We need a member to stiffen the deck of a dispensing machine under one post of its portal. Measure from the middle of its length and from the deck's underside.

- It fits between two mild steel rails, 50 mm square, whose inner faces are at -375 and +375 mm. Their tops touch the deck.
- The deck is 12 mm aluminium with M6 threads at -150 and +90 mm, on the member's centre line. They can be reached only from below.
- The post stands on the deck at +202 mm and brings down up to 300 N. About 70 N of that comes and goes as the head travels. Sag under the post should stay below 0.05 mm.
- A cabinet roof lies 52 mm under the deck.

Indoor use. Two go into each machine, 60 a year.

Sag decides the section, not strength. I take 50 x 50 x 3 mm square tube in S235, 750 mm long, simply supported at the rails. With 300 N at 172 mm from one end it sags 300 x 577² x 172² / (3 x 210,000 x 197,800 x 750) = 0.03 mm, without counting the deck's help. A 30 x 2 mm tube would sag seven times as much. The stress is only about 5 MPa. At 50 mm the tube matches the rails, so it welds in flush, and it clears the cabinet by 2 mm.

The tube is sawn square and drilled. Two 7.5 mm holes in the upper wall take the M6 deck screws with room for welding distortion. Below each, a 12 mm hole in the lower wall lets the 10 mm screw head and its key through, so the head bears inside on the upper wall. The tube is powder-coated with the frame after welding.

The part in FreeCAD (millimetres):

```python
"""Deck rib. x runs along it from the middle of its length; z = 0 is the tube's axis, 25 mm below the deck's underside."""

import FreeCAD as App
import Part
from FreeCAD import Vector

UP = Vector(0, 0, 1)
DOWN = Vector(0, 0, -1)
KEY_HOLE = 12
DEPTH = 850
TUBE = 50
WALL = 3
TUBE_R = 5
RIB_SCREW_Y = (-150, 90)


def holes(points, face, d, depth):
    """Holes drilled into the face that looks along `face`."""
    inward = face * -1
    return [Part.makeCylinder(d / 2, depth, Vector(*at), inward) for at in points]


def rounded_bar(long, wide, high, r):
    """Solid bar along x, centred, with its long edges rounded."""
    bar = Part.makeBox(long, wide, high, Vector(-long / 2, -wide / 2, -high / 2))
    return bar.makeFillet(r, [e for e in bar.Edges if e.BoundBox.XLength > long / 2])


def tube(long, wide=TUBE, high=TUBE, wall=WALL, r=TUBE_R):
    """Rectangular tube along x, centred."""
    outside = rounded_bar(long, wide, high, r)
    inside = rounded_bar(long, wide - 2 * wall, high - 2 * wall, r - wall)
    return outside.cut(inside)


long = DEPTH - 2 * TUBE
screws = RIB_SCREW_Y

rail = tube(long)
drills = holes([(x, 0, TUBE / 2) for x in screws], UP, 7.5, WALL)  # wide, for the welded frame
drills += holes([(x, 0, -TUBE / 2) for x in screws], DOWN, KEY_HOLE, WALL)

result = rail.cut(drills)
Part.show(result)
```
